- Fills the gap between two rows of buoyancy blocks in an underwater vehicle's float, and leaves a way for the rods that hold the float down.
- Block rows: 1,300 mm wide and 500 mm high, with facing sides 61 mm apart. They are bonded on in turn, one before this part and one after.
- Rods: two, 16 mm thick and upright, 400 mm each side of the middle and halfway between the rows. They are dropped in from above once the float is complete.
- Load: sea pressure of 100 bar; the rods don't bear on it sideways.
- 36 a year.

Every litre between the blocks should float, so this is foam over the full 1,300 × 500 × 61 mm, less the room for the rods. The grade has to be proved at 100 bar.

A drilled hole 500 mm deep would wander. I rout an open groove into one broad face instead, and the next row of blocks closes it when it is bonded on. Each groove is 26 mm wide, which leaves 5 mm each side of the rod for errors in stacking. It is 43.5 mm deep, so its floor is also 5 mm from the rod, and 17.5 mm of foam stays behind it. Both grooves open on the same face, so the rib is cut in one setting.

The part in CadQuery (millimetres):

```python
"""Foam rib. Stands between two rows of blocks, with a groove for each tie rod"""

import cadquery as cq

SPINE_X = 400
CORE_W = 650
CORE_H = 500
FOAM_RIB = 61
TIE_GROOVE = 26

grooves = (
    cq.Workplane("XY")
    .pushPoints([(SPINE_X, -TIE_GROOVE / 2), (-SPINE_X, -TIE_GROOVE / 2)])
    .box(TIE_GROOVE, FOAM_RIB, CORE_H, centered=(True, False, False))
)

foam = (
    cq.Workplane("XY")
    .box(2 * CORE_W, FOAM_RIB, CORE_H, centered=(True, True, False))
    .cut(grooves)
)

result = foam
```
